A knee brace stiffens the end column of a gantry's frame against its runway, and this is the strut between the brace's two end plates. The lower plate stands upright against the column and the upper one lies flat under the runway. The strut's centre line meets them at points 1,848 mm apart in height and 636 mm apart sideways, which is 71° from level. It is welded to both all round. When the bridge runs into its end stop, the strut carries up to 40 kN along its length, pushing or pulling. Forklift trucks work close by, and a load may nudge it sideways with 5 kN at mid-length. 48 are needed a year, for indoor use.

The truck's nudge sets the size, not the bridge. Between its plates the strut is 1,955 mm long, so 5 kN in the middle bends it with 2.4 kN m. Square tube 70 x 70 x 4 in S235 then sees about 119 MPa, and the 40 kN adds 39. A 50 x 50 x 4 tube would reach about 257 MPa from the nudge alone, past its yield of 235. Buckling is remote: the 70 mm tube's Euler load is about 390 kN.

A closed square tube is equally strong both ways and gives flat walls to weld. Its ends are cut to lie flush on their plates. The upper cut is an easy 71° to the axis. The lower one lies at only 19° and is about 215 mm long, so it is milled after sawing. That long face also spreads the weld along the column.

The part in CadQuery (millimetres):

```python
"""End brace tube, laid along x: the origin is where its centre line meets the lower plate, and z points to the side that faces the column."""

import math
import cadquery as cq

PLATE_T = 20
COLUMN_LENGTH = 3120
HEAD_Z = 2 * PLATE_T + COLUMN_LENGTH + PLATE_T
RUNWAY_Z = HEAD_Z + PLATE_T
BRACE, BRACE_WALL, BRACE_Z, BRACE_ANGLES = 70, 4, 1325, {"Brace tube": 67.5, "End brace tube": 71}
PAD_T = 15
FLANGE_T = 12
BRACE_RISE = RUNWAY_Z - PAD_T - FLANGE_T - BRACE_Z


def tube(plane, w, h, wall, length):
    """EN 10219 hollow section."""
    outer = plane.rect(w, h).extrude(length).edges("|X").fillet(2 * wall)
    inner = plane.rect(w - 2 * wall, h - 2 * wall).extrude(length).edges("|X").fillet(wall)
    return outer.cut(inner)


def brace_length(angle):
    return BRACE_RISE / math.sin(math.radians(angle))


angle = BRACE_ANGLES["End brace tube"]

slope, half, length = math.tan(math.radians(angle)), BRACE / 2 + 1, brace_length(angle)
mitres = (
    cq.Workplane("XZ")
    .polyline([(-half * slope, -half), (length + half / slope, -half), (length - half / slope, half), (half * slope, half)])
    .close()
    .extrude(BRACE, both=True)
)

result = tube(cq.Workplane("YZ", origin=(-2 * BRACE, 0, 0)), BRACE, BRACE, BRACE_WALL, length + 3 * BRACE).intersect(mitres)
```
